The fixed foot of a palletizing robot carries the turning joint and lets the cables in.

Datum: waist axis on the deck, y to the rear.
- Deck: machined seat 980 mm across; M20 at (±255, ±315) and (±315, ±150); 16 mm pins at (±310, 0).
- Joint plate, 424 mm across, on top at z = 165: 20 M16 on a 392 mm circle, two 12 mm pins on 380 mm. Ten lines rise through its middle.
- Connector plate, 330 × 132 mm, upright at y = 362, centred at z = 84; the sockets and circuit board on its back, with the leads that bend round the board, need a window of 260 × 81 mm.
- End-stop post at (0, 306), z = 156: six M16 on 84 mm.
- Earth terminal at (-135, 325), z = 156: one M6. Pin for zeroing the turning joint at (-82, 304), z = 156: an 8 mm reamed hole.
- Four lifting brackets at z = 46: M16 at x = ±285 and ±325, y = ±240.

Loads: about 8 kN m overturning; 95 kN sideways on the post in a crash, 130 mm above its seat; 3.2 kN up at each bracket. Dusty hall. 200 a year.

A drum on a broad flange joins these faces directly, with a box at the rear for the connectors. Sand-cast iron gives the hollow shape in one piece, is stiff, and needs only a pattern and cores at 200 a year.

- **Flange:** 720 mm across and 40 mm thick at the screws. Its corners are clipped by 45 mm; square ones would overhang the 980 mm seat.
- **Drum:** about 495 mm across at the top, with walls near 20 mm.
- **Roof:** 42 mm thick, but 39 mm over the rear box's room. The M16 holes are drilled 34 mm deep, so 8 mm of iron stays under sixteen of them and 5 mm under the four at the rear. The drill's point takes another 4 mm: the sixteen remain blind, while the four keep only 1 mm and may break through where the core sits high. That costs no thread, and the screws close the holes.
- **Rear box:** it opens into the drum, so cables run from the window to the middle. Its 30 mm roof carries the stop post close to the drum. The window is 83 mm high and narrows upward with its core from 268 to 263 mm, which clears the circuit board by nearly 2 mm at the side and the leads by 0.5 mm above. Where the core sits further off than that, the leads give way, and the window's side is ground back for the board.

The underside is open, which supports the core and lets the sand out. The drum drafts 1.5° and the box 1°. Seats carry 2 to 4 mm of extra iron, which is milled off; the rest stays as cast and painted.

The model, in build123d:

```python
"""Base."""

import math
from collections import defaultdict, namedtuple
from functools import cache
from build123d import *

WAIST_HOME = -90
MASTER, MASTER_DEPTH = 8, 10
DRAFT = 1.5
STOCK = 4
PRINT = 40
LEAD_IN = 1
PITCH = {3: 0.5, 4: 0.7, 5: 0.8, 6: 1, 8: 1.25, 10: 1.5, 12: 1.75, 16: 2, 20: 2.5}
CLEAR = {3: 3.4, 4: 4.5, 5: 5.5, 6: 6.6, 8: 9, 10: 11, 12: 13.5, 16: 17.5, 20: 22}
SINK = {4: 8, 5: 10, 6: 11, 8: 15, 10: 18, 12: 20, 16: 26, 20: 33}
EDGE_BREAK = 0.5
TOOLING = 8
Y = Vector(0, 1, 0)
Z = Vector(0, 0, 1)


def polar(r, angle):
    return r * math.cos(math.radians(angle)), r * math.sin(math.radians(angle))


def ring(d, count, start=0, centre=(0, 0)):
    """Points on a bolt circle."""
    return [tuple(c + p for c, p in zip(centre, polar(d / 2, start + 360 * k / count))) for k in range(count)]


def grid(a, b, centre=(0, 0)):
    """The corners of a rectangle a by b."""
    return [(centre[0] + i * a / 2, centre[1] + j * b / 2) for i, j in ((1, 1), (-1, 1), (-1, -1), (1, -1))]


def spot(point, level, axis):
    """A point of a sketch that lies square to axis, at that level."""
    a, b = point
    return Vector(level, a, b) if axis.X else Vector(a, level, b) if axis.Y else Vector(a, b, level)


def corners(*points):
    """Circles for belt() from a polygon's corners (a, b, radius), given anticlockwise."""
    circles = []
    for before, (a, b, r), after in zip(points[-1:] + points[:-1], points, points[1:] + points[:1]):
        back, on = (Vector(p[0] - a, p[1] - b).normalized() for p in (before, after))
        centre = Vector(a, b) + (back + on) * (r / abs(back.cross(on).Z))
        circles.append((centre.X, centre.Y, math.copysign(r, on.cross(back).Z)))
    return circles


def oblong(a0, a1, b0, b1, r):
    return corners((a0, b0, r), (a1, b0, r), (a1, b1, r), (a0, b1, r))


def belt(circles, level=0, axis=Z, inset=0):
    """The outline that runs anticlockwise round circles (a, b, radius); a negative radius is a hollow."""
    circles = [(a, b, r - inset if r else 0) for a, b, r in circles]
    if len(circles) == 1:
        return Wire.make_circle(circles[0][2], Plane(spot(circles[0][:2], level, axis), x_dir=spot(polar(1, 200), 0, axis), z_dir=axis))
    pairs = list(zip(circles, circles[1:] + circles[:1]))
    normals = [math.degrees(math.atan2(q[1] - p[1], q[0] - p[0]) + math.asin((p[2] - q[2]) / math.dist(p[:2], q[:2]))) - 90 for p, q in pairs]
    on = lambda c, angle: spot([u + v for u, v in zip(c, polar(c[2], angle))], level, axis)
    edges = []
    for (p, q), last, normal in zip(pairs, normals[-1:] + normals[:-1], normals):
        if p[2]:
            sweep = (normal - last) % 360 if p[2] > 0 else -((last - normal) % 360)
            edges.append(Edge.make_three_point_arc(on(p, last), on(p, last + sweep / 2), on(p, normal)))
        edges.append(Edge.make_line(on(p, normal), on(q, normal)))
    return Wire(edges)


def slab(circles, low, high, parting, axis=Y, edge=0, draft=DRAFT):
    """The outline drawn from low to high along axis, with draft away from the parting and its two rims rounded."""
    widest = min(max(parting, low), high)
    levels = sorted({low, widest, high})
    solid = Solid.make_loft([belt(circles, h, axis, abs(h - widest) * math.tan(math.radians(draft))) for h in levels], ruled=True)
    rims = [e for h, face in zip((low, high), solid.faces().sort_by(Axis((0, 0, 0), spot((0, 0), 1, axis)))[:: len(solid.faces()) - 1]) if h != widest for e in face.edges()]
    return solid.fillet(edge, rims) if edge else solid


def boss(centre, r, low, high, parting, axis=Y, edge=0):
    return slab([(*centre, r)], low, high, parting, axis, edge)


Cut = namedtuple("Cut", "kind at out d depth cored outline", defaults=(0, 0, ()))


def cuts(kind, points, level, out, d, depth=0, cored=0):
    return [Cut(kind, spot(p, level, out), out, d, depth, cored) for p in points]


def screw_holes(points, level, out, size, depth, sunk=0):
    """Clearance holes, with counterbores if the heads are sunk."""
    return cuts("hole", points, level, out, CLEAR[size], depth) + (cuts("sink", points, level, out, SINK[size], sunk) if sunk else [])


def tooling_holes(points, level, out, depth):
    return cuts("hole", points, level, out, TOOLING, depth)


def master_hole(point, level, out):
    return cuts("ream", [point], level, out, MASTER, MASTER_DEPTH)


def broken_edge(outline, level, out):
    """A chamfer round the outline of the face at that level."""
    middle = [sum(circle[k] for circle in outline) / len(outline) for k in (0, 1)]
    return [Cut("edge", spot(middle, level, out), out, 2 * max(math.dist(middle, (a, b)) + r for a, b, r in outline), EDGE_BREAK, outline=outline)]


def broken_pad(outline, level, out, widest):
    """The same on the faced pad of a casting, which has that outline at its widest level and narrows with its draft."""
    return broken_edge([(a, b, r - abs(level - widest) * math.tan(math.radians(DRAFT))) for a, b, r in outline], level, out)


def broken_rim(centre, r, level, out, widest):
    return broken_pad([(*centre, r)], level, out, widest)


def edge_line(cut, down, inset):
    """The outline of a broken edge, so far under its face and so far in."""
    return belt(cut.outline, sum(cut.out) * (cut.at.dot(cut.out) - down), cut.out, inset)


def drilled_depth(cut):
    return cut.depth + 3 * PITCH[cut.d]


def machine(features):
    """Takes the features out of the part that is being built, side by side."""
    sides = defaultdict(list)
    for cut in features:
        tools = sides[tuple(round(v, 3) for v in cut.out)]
        if cut.kind == "edge":
            kept = Solid.make_loft([edge_line(cut, down, cut.depth - down) for down in (-1, 2 * cut.depth)], ruled=True)
            tools.append(Solid.extrude(Face(edge_line(cut, -1, -2 * cut.depth)), -cut.out * (1 + 2 * cut.depth)) - kept)
            continue
        mouth = Plane(cut.at + cut.out * 2 * STOCK, z_dir=-cut.out)
        tools.append(Solid.make_cylinder(cut.d / 2, cut.depth + 2 * STOCK, mouth))
        if cut.kind == "tap":
            tools.append(Solid.make_cylinder((cut.d - PITCH[cut.d]) / 2, drilled_depth(cut) + 2 * STOCK, mouth))
        if cut.kind == "bore":
            tools.append(Solid.make_cone(cut.d / 2 + LEAD_IN + 0.1, cut.d / 2 - 0.1, LEAD_IN + 0.2, Plane(cut.at + cut.out * 0.1, z_dir=-cut.out)))
    for tools in sides.values():
        add(tools, mode=Mode.SUBTRACT)


ORIGIN = [(0, 0)]


def about(centre, points):
    return [(centre[0] + a, centre[1] + b) for a, b in points]


BASE_WIDTH, BASE_FLANGE, BASE_D, BASE_TOP, BASE_MOUTH = 720, 40, 496, 165, 330
ANCHORS = grid(510, 630) + grid(630, 300)
BASE_DOWELS = [(-310, 0), (310, 0)]
WAIST_SCREWS, WAIST_DOWELS = ring(392, 20, 9), ring(380, 2, 36)
WAIST_MASTER = (315, 195)  # the zeroing pin: radius, and angle from the front of the part that turns
FORK_Y, FORK_SCREWS, FORK_SEAT = 240, (285, 325), 46
PANEL_Y, PANEL_WIDTH, PANEL_Z, PANEL_WINDOW = 362, 330, (18, 150), (270, 84)  # connector box at the back
PANEL_MIDDLE = (0, sum(PANEL_Z) / 2)
PANEL_SCREWS = grid(PANEL_WIDTH - 26, 108, PANEL_MIDDLE)
BASE_STOP, STOP_SCREWS, BASE_EARTH, BASE_BOX_TOP = (0, 306), ring(84, 6), (-135, 325), 156
BASE_MASTER = polar(WAIST_MASTER[0], WAIST_MASTER[1] + WAIST_HOME)
BASE_TOOLING, ROOF_TOOLING = grid(410, 640), ring(356, 4)
FORK_POINTS = [(i * x, j * FORK_Y) for i in (1, -1) for j in (1, -1) for x in FORK_SCREWS]
BASE_CUTS = (cuts("face", ORIGIN, 0, -Z, 980, cored=400) + cuts("ream", BASE_DOWELS, 0, -Z, 16, 20)
             + cuts("face", ORIGIN, BASE_TOP, Z, BASE_D + 4, cored=BASE_MOUTH - 10) + cuts("bore", ORIGIN, BASE_TOP, Z, BASE_MOUTH, 12, BASE_MOUTH - 10)
             + cuts("tap", WAIST_SCREWS, BASE_TOP, Z, 16, 28) + cuts("ream", WAIST_DOWELS, BASE_TOP, Z, 12, 12) + cuts("face", ANCHORS, BASE_FLANGE, Z, 44) + screw_holes(ANCHORS, BASE_FLANGE, Z, 20, BASE_FLANGE)
             + cuts("face", [(x, y) for x, y in grid(sum(FORK_SCREWS), 2 * FORK_Y)], FORK_SEAT, Z, 104) + cuts("tap", FORK_POINTS, FORK_SEAT, Z, 16, 28)
             + cuts("face", [BASE_STOP], BASE_BOX_TOP, Z, 116) + cuts("tap", about(BASE_STOP, STOP_SCREWS), BASE_BOX_TOP, Z, 16, 31) + cuts("face", [BASE_EARTH], BASE_BOX_TOP, Z, 44) + cuts("tap", [BASE_EARTH], BASE_BOX_TOP, Z, 6, 14)
             + cuts("face", [PANEL_MIDDLE], PANEL_Y, Y, PANEL_WIDTH + 70) + cuts("tap", PANEL_SCREWS, PANEL_Y, Y, 6, 14) + cuts("face", [BASE_MASTER], BASE_BOX_TOP, Z, 20) + master_hole(BASE_MASTER, BASE_BOX_TOP, Z)
             + tooling_holes(BASE_TOOLING, BASE_FLANGE + 3, Z, BASE_FLANGE + 3) + tooling_holes(ROOF_TOOLING, BASE_TOP, Z, 42) + broken_rim((0, 0), BASE_D / 2 + 3, BASE_TOP, Z, 20))


@cache
def base_pattern():
    half, cut, up = BASE_WIDTH / 2, 45, dict(parting=-STOCK, axis=Z)
    with BuildPart() as part:
        add(slab(corners(*[(x, y, 25) for i, j in ((1, 1), (-1, 1), (-1, -1), (1, -1)) for x, y in [(i * half, j * (half - cut)), (i * (half - cut), j * half)][:: i * j]]), -STOCK, BASE_FLANGE + 3, edge=6, **up))
        add(boss((0, 0), BASE_D / 2 + 3, 20, BASE_TOP + STOCK, **up))
        fillet(part.edges(Select.NEW), 12)
        add(slab(oblong(-PANEL_WIDTH / 2 - 6, PANEL_WIDTH / 2 + 6, 150, PANEL_Y + STOCK + 0.5, 12), -STOCK, BASE_BOX_TOP + 3, edge=5, draft=1, **up))
        for x, y in grid(sum(FORK_SCREWS), 2 * FORK_Y):
            add(slab(oblong(x - 44, x + 44, y - 26, y + 26, 20), 30, FORK_SEAT + 3, **up))
    return part.part


@cache
def base_core():
    up, (width, height) = dict(parting=-STOCK, axis=Z), PANEL_WINDOW
    with BuildPart() as part:
        add(boss((0, 0), BASE_D / 2 - 16, -PRINT, BASE_TOP - 42, edge=16, **up))
        add(boss((0, 0), BASE_MOUTH / 2 - 5, 100, BASE_TOP + PRINT, **up))
        add(slab(oblong(-width / 2 - 5, width / 2 + 5, 150, PANEL_Y - 22, 15), -PRINT, PANEL_MIDDLE[1] + height / 2, **up))
        add(slab(oblong(-width / 2, width / 2, 300, PANEL_Y + PRINT, 10), -STOCK, PANEL_MIDDLE[1] + height / 2 - 1, **up) & Solid.make_box(400, 400, 200, Plane((-200, 200, PANEL_MIDDLE[1] - height / 2))))
    return part.part


pattern = base_pattern()
core = base_core()
features = BASE_CUTS

with BuildPart() as part:
    add(pattern)
    add(core, mode=Mode.SUBTRACT)
    machine(features)

result = part.part
```
